- Keeps a tote from sliding off the open front of a shelf on a moving robot. Two work side by side.
- Datum: x forward from the front face of the shelf's edge strip, z 0 at the shelf's top, y from the stop's own centre.
- Edge strip: 30 deep, with clearance holes for M4 at y ±18, z -11, screwed from behind.
- The tote's base ends at x 3. To leave, its front is tipped up by 10 mm and it is drawn out forwards.
- A returning tote may arrive up to 3 mm low and must ride up by itself.
- A hook blade passes 45 mm to one side of the stop's centre.
- The carriage's floor passes at x 43.
- Load in the hardest stop: 30 kg at 6 m/s², 90 N on each stop.
- 1,200 a year, dry hall.

Step, ramp and body all lie in one profile, so I extrude it in 6063 and saw off 60 mm lengths. With 1,200 a year the small die pays, where milling each ramp would not.

The top carries the shelf's level on for 13 mm. There a catch rises 3 mm, 10 mm ahead of the tote's base. That is enough of a step to hold the base, and a tote tipped up by 10 mm still clears it.

In front of the catch a ramp falls 6 mm over 17, to z -3, so a tote that returns 3 mm low meets a slope and climbs. The tip ends at x 33, 10 mm short of the carriage's floor. At 60 wide the stop leaves 15 mm to the hook blade.

The body is 20 deep below the shelf's level and still 15 thick at its foot. That leaves room for two M4 threads 11 mm long, with the screws hidden behind the strip.

The model, in OpenSCAD:

```openscad
// Tote stop. Carries the shelf on to a low catch, and leads a returning tote up over it.
//
// The front face of the shelf's edge strip is x = -37 here, so x is 37 less than in the brief; z = 0 is the shelf's top.

$fn = 96;
eps = 0.01;

SIDES = [-1, 1];  // right, left
PITCH = 0.7;  // ISO 261 coarse thread, M4
SHEET_T = 3;  // thickness of the shelf's edge strip
SHELF_X1 = -40;
CATCH_X = -24;
CATCH_H = 3;
CATCH_RAMP_X = -4;
CATCH_W = 60;
CATCH_SCREW = [18, -11];

// Blind thread down from z = 0, with the core hole three pitches deeper, ending in the drill's point.
module tapped(m, depth) {
    core_r = (m - PITCH) / 2;
    core_depth = depth + 3 * PITCH;
    rotate_extrude()
        polygon([
            [0, eps],
            [m / 2, eps],
            [m / 2, -depth],
            [core_r, -depth],
            [core_r, -core_depth],
            [0, -core_depth - core_r / tan(59)]
        ]);
}

back = SHELF_X1 + SHEET_T;

difference() {
    rotate([90, 0, 0])
        linear_extrude(CATCH_W, center = true)
            polygon([
                [back, 0],
                [CATCH_X, 0],
                [CATCH_X, CATCH_H],
                [CATCH_X + 3, CATCH_H],
                [CATCH_RAMP_X, -CATCH_H],
                [CATCH_RAMP_X, -2 * CATCH_H],
                [CATCH_X + 2, -20],
                [back, -20]
            ]);
    for (s = SIDES)
        translate([back, s * CATCH_SCREW[0], CATCH_SCREW[1]])
            rotate([0, -90, 0])
                tapped(4, 11);
}
```
